A small cable chain feeds a sliding deck on a robot's runner arm, and its moving end has to be held out beside and above that deck. Take the deck's side face as x = 0, its underside as z = 0 and the first of two M4 threads in that face as y = 0: the threads lie at z = 8, y = 0 and 25, and the chain end, 38 mm wide and centred at x = 73, hangs from a level face at z = 119 on two M4 screws at x = 66 and 80, y = 23. The deck reverses at up to 10 m/s², for which 50 N at the chain is ample; one goes on each of 300 robots a year, and nothing may hang below the deck.

The chain sits out to the side and overhead, so an inverted L in 4 mm S235 reaches it with a single bend. It is laser-cut, bent, tapped and powder-coated.

The upright stands flat against the deck's side, starts flush with its underside and rises to put the upper leg's lower face at z = 119. That leg runs out to x = 94, just past the chain's edge at 92. The chain end is screwed up against it, into M4 threads cut in the sheet, so no nuts are needed on top.

The strip is 43 mm wide, 9 mm beyond each deck screw. A vertical 50 N at x = 73 bends it with 3.7 N·m, about 32 MPa. Along the slide, the same force acts 111 mm above screws only 25 mm apart and loads each by about 220 N, which M4 takes easily.

The part in build123d (millimetres):

```python
"""Chain arm."""

from collections import namedtuple
from functools import cache
from itertools import pairwise
from build123d import *

X = Vector(1, 0, 0)
Z = Vector(0, 0, 1)
CUT = Mode.SUBTRACT


def grid(us, vs):
    return [(u, v) for u in us for v in vs]


def pair(half, middle=0):
    return (middle - half, middle + half)


CLEAR = {3: 3.4, 4: 4.5, 5: 5.5, 6: 6.6, 8: 9, 10: 11, 12: 13.5}  # ISO 273, medium
SINK = {4: 7.5, 5: 9.5, 6: 11, 8: 15, 12: 20}  # counterbores for ISO 4762
CHAIN_T = 4
DRIVE_T = 16
NECK_TOP = 690
ARM_Z = 625
RUNNER_Y = 222
KICK_BUFFER = (-52.5, 29)
SLIDE_X = pair(7.5, KICK_BUFFER[0])
SLIDE_Z = (-113, 112)
DECK_X = (-218, SLIDE_X[1])
DECK_Z = SLIDE_Z[1] + DRIVE_T
DECK_EDGE_SCREWS = {1: (-8, 40), -1: (32, 57)}  # for the product arm's valve cover, and the runner's chain arm
Link = namedtuple("Link", "pitch high wide wall pin end screw holes")
SMALL_LINK = Link(40, 38, 38, 3, 8, 45, 4, ((33, -7), (33, 7)))
FIXED_PROUD = 1
MOVING_PROUD = 3
SMALL_CHAIN_R = 60
RUNNER_CHAIN_X = -291
RUNNER_CHAIN_Y = (-130, 200)
FIXED_RISE, MOVING_RISE = SMALL_LINK.high / 2 + FIXED_PROUD, SMALL_LINK.high / 2 + MOVING_PROUD
CHAIN_SPAN = FIXED_RISE + 2 * SMALL_CHAIN_R + MOVING_RISE  # between the faces that a small chain's ends are screwed to
RUNNER_TRAY_Z = NECK_TOP - ARM_Z + CHAIN_T


def end_holes(link, middle, pin, way):
    """The screws of a chain's end that reaches from its pin toward way, as (across, along)."""
    return [(middle + across, pin + way * along) for along, across in link.holes]


def prism(axis, corners, start, end, mode=Mode.ADD):
    """Extrudes an outline along x, y or z. A corner is (u, v), or (u, v, radius), on the other two axes."""
    start, end = sorted((start, end))
    plane = {"x": Plane.YZ.offset(start), "y": Plane.XZ.offset(-end), "z": Plane.XY.offset(start)}[axis]
    with BuildSketch(plane) as outline:
        Polygon(*[c[:2] for c in corners], align=None)
        for u, v, radius in [c for c in corners if len(c) == 3 and c[2]]:
            fillet(outline.vertices().sort_by_distance((u, v, 0))[0], radius)
    extrude(outline.sketch, end - start, dir=plane.z_dir, mode=mode)


def on(axis, level, points):
    """Points (u, v) on the plane at that level of an axis."""
    return [Vector({"x": (level, u, v), "y": (u, level, v), "z": (u, v, level)}[axis]) for u, v in points]


def rounds(points, way, d, length, mode=Mode.ADD):
    with Locations(*[Plane(origin=p, z_dir=way) for p in points]):
        Cylinder(d / 2, length, align=(Align.CENTER, Align.CENTER, Align.MIN), mode=mode)


def drill(points, way, d, depth):
    rounds(points, way, d, depth, CUT)


def clear(points, way, m, depth, sink=0):
    """Clearance holes, counterbored so deep."""
    drill(points, way, CLEAR[m], depth)
    if sink:
        drill(points, way, SINK[m], sink)


def thread(points, way, m, depth):
    """Holes that are tapped over their whole depth."""
    drill(points, way, m, depth)


def folded(path, t, r=None):
    """The section of a bent sheet: one face follows path, and the metal lies on its left."""
    r = r or t
    points = [Vector(*p) for p in path]
    lefts = [Z.cross(b - a).normalized() for a, b in pairwise(points)]
    near, far = [], []
    for p, before, after in zip(points, lefts[:1] + lefts, lefts + lefts[-1:]):
        turn = before.cross(after).Z
        radii = (0, 0) if abs(turn) < 1e-9 else (r + t, r) if turn > 0 else (r, r + t)
        q = p + (before + after) * (t / (1 + before.dot(after)))
        near.append((p.X, p.Y, radii[0]))
        far.append((q.X, q.Y, radii[1]))
    return near + far[::-1]


RUNNER_MOVING_HOLES = end_holes(SMALL_LINK, RUNNER_CHAIN_X, RUNNER_CHAIN_Y[1] - RUNNER_Y, -1)
DECK_EDGE_Z = DECK_Z - DRIVE_T / 2


@cache
def make_chain_arm():
    """Holds the moving end of the runner slide's chain. Here the deck's side is x = -218, its underside z = 112 and its first thread y = -32; the brief's x and y run toward -x and -y"""
    top, ys = RUNNER_TRAY_Z + CHAIN_SPAN, [-y for y in DECK_EDGE_SCREWS[-1]]
    with BuildPart() as part:
        prism("y", folded([(DECK_X[0], SLIDE_Z[1]), (DECK_X[0], top + CHAIN_T), (RUNNER_CHAIN_X - 21, top + CHAIN_T)], CHAIN_T), ys[0] + 9, ys[1] - 9)
        clear(on("x", DECK_X[0], grid(ys, (DECK_EDGE_Z,))), -X, 4, CHAIN_T)
        thread(on("z", top, RUNNER_MOVING_HOLES), Z, SMALL_LINK.screw, CHAIN_T)
    return part.part


result = make_chain_arm()
```
